Two gears in a toy's gearbox run loose on fixed steel pins of 2 mm, and each needs something to keep it from wandering along its pin. With the gear against its far stop, its flat face and the boss on the housing leave 12.6 mm of bare pin, of which roughly half a millimetre should remain as end play. The teeth of a neighbouring gear pass 4.2 mm from the axis of one pin. There is no load but the gear's light side push, at 2,700 rpm at most, in silicone grease. The toy sells 100,000 a year, so 200,000 of these are needed, and they are dropped over the pins by hand.

A plain tube does this, and one size serves both pins. I mould it in ABS.

It is 12 mm long, which leaves 0.6 mm of end play. The bore is 2.2 mm, so it drops over the 2 mm pin without force and may turn with the gear.

The outside is 4.2 mm at the ends, for a wall of 1 mm, and 4.4 mm in the middle. At a radius of 2.2 mm it stays 2 mm away from the neighbouring teeth. The swelling is draft: the tool parts at mid-length, and each half draws off its own end. That also makes both ends alike, so it cannot be put on the wrong way round.

CAD program (build123d, mm):

```python
"""Gear sleeve."""

from math import acos, radians, sin, tan
from build123d import *

DRAFT = 1
SLOPE = tan(radians(DRAFT))
RUNNING = 0.2  # play of the bore on the steel pin, in diameter
PIN_D = 2
SLEEVE_D, SLEEVE_L = 4.2, 12


def outline(points, plane=Plane.XY):
    """A polygon through (x, y) or (x, y, corner radius), as a face on the plane."""
    spots, corners = [Vector(p[0], p[1]) for p in points], []
    for k, p in enumerate(points):
        here, radius = spots[k], p[2] if len(p) > 2 else 0
        back, on = (spots[k - 1] - here).normalized(), (spots[(k + 1) % len(spots)] - here).normalized()
        half = acos(max(-1, min(1, back.dot(on)))) / 2
        if radius:
            reach = radius / tan(half)
            corners.append((here + back * reach, here + (back + on).normalized() * (radius / sin(half) - radius), here + on * reach))
        else:
            corners.append((here,))
    edges = []
    for k, corner in enumerate(corners):
        if len(corner) == 3:
            edges.append(Edge.make_three_point_arc(*corner))
        edges.append(Edge.make_line(corner[-1], corners[(k + 1) % len(corners)][0]))
    return Face(Wire(edges)).moved(plane.location)


def turned(profile, places=((0, 0),), mode=Mode.ADD, plane=Plane.XY):
    """A profile of (radius, height, corner radius) revolved about the plane's normal at each place."""
    feature = revolve(outline(profile, Plane.XZ), Axis.Z, mode=Mode.PRIVATE)
    with Locations(*[plane.location * Pos(x, y) for x, y in places]):
        add(feature, mode=mode)


def boss(places, d, z0, z1, mode=Mode.ADD, plane=Plane.XY, slope=SLOPE):
    """A round boss or hole of diameter d at z0 that narrows toward z1."""
    turned([(0, z0), (d / 2, z0), (d / 2 - abs(z1 - z0) * slope, z1), (0, z1)], places, mode, plane)


with BuildPart() as sleeve:
    boss([(0, 0)], SLEEVE_D + SLEEVE_L * SLOPE, SLEEVE_L / 2, 0)
    boss([(0, 0)], SLEEVE_D + SLEEVE_L * SLOPE, SLEEVE_L / 2, SLEEVE_L)
    with Locations((0, 0, SLEEVE_L)):
        Hole((PIN_D + RUNNING) / 2)

result = sleeve.part
```
